- Joins a flat mounting flange to a square frame of hinge rods in a spotlight's barn doors, and shuts off light between them.
- Datum: the flange's front face, on the beam's axis; forward positive.
- Flange: steel, 230 mm bore, 257 mm outside. The ring is joined to its front face for good.
- Frame: 5 mm steel rod in a square, 305 mm between centre lines, its centre plane at +30. The ring carries it at the middle of each side.
- The spotlight's holder has fingers that reach in to a 122 mm radius, up to +5. The whole set must turn freely past them.
- The beam leaves a 188 mm opening 55 mm behind the datum and must pass through.
- Load: about 2 kg of frame and leaves, and a hand swinging them.
- Hot, dry air; 1,500 a year.

The shape is round at every height and touches the square frame at only four points, so it can be spun in one piece. It is 1 mm mild steel, which welds to both neighbours; paint goes on after welding.

An inward foot with a 230 mm hole lies on the flange and matches its bore. The neck rises at a 120 mm outside radius, 2 mm clear of the holder's fingers, and stays straight until it is past them. It then flares to a lip of 150 mm outside radius. The rods' inner sides are at 152.5 − 2.5 = 150 mm, so the lip touches all four without packing.

The lip ends at +30.5, just past the rods' centres, which gives the welds an edge to catch. The diameter only grows from foot to lip, so the ring slips off a solid former.

The model, in CadQuery:

```python
"""Ring."""

import math

import cadquery as cq

FLANGE_T = 1.5
SQUARE = 305
ROD_D = 5
ROD_Z = 31.5
RING_T, RING_HOLE, RING_NECK = 1, 230, 119
RING_LIP = (SQUARE - ROD_D - RING_T) / 2
RING = [(RING_HOLE / 2, RING_T / 2), (RING_NECK + RING_T / 2, RING_T / 2), (RING_NECK + RING_T / 2, 9), (RING_LIP, 19), (RING_LIP, ROD_Z - FLANGE_T + 0.5)]
RING_RADII = [2.5, 2.5, 8]

half = RING_T / 2
slope = math.atan2(RING[3][1] - RING[2][1], RING[3][0] - RING[2][0])
rise = half * (1 / math.cos(slope) - math.tan(slope))

# Corners of the upper (inner) and lower (outer) skins, from the hole to the lip
shifts = [(0, half), (-half, half), (-half, rise), (-half, rise), (-half, 0)]
upper = [(x + dx, z + dz) for (x, z), (dx, dz) in zip(RING, shifts)]
lower = [(x - dx, z - dz) for (x, z), (dx, dz) in zip(RING, shifts)]

# The bends turn up, out and up again
turns = [1, -1, 1]

profile = cq.Sketch().polygon(lower + upper[::-1] + lower[:1])
for inner, outer, radius, turn in zip(upper[1:4], lower[1:4], RING_RADII, turns):
    for (x, z), r in ((inner, radius - turn * half), (outer, radius + turn * half)):
        profile = (
            profile.vertices(cq.selectors.NearestToPointSelector((x, z, 0)))
            .fillet(r)
            .reset()
        )

result = (
    cq.Workplane("XZ")
    .placeSketch(profile)
    .revolve(360, (0, 0, 0), (0, 1, 0))
)
```
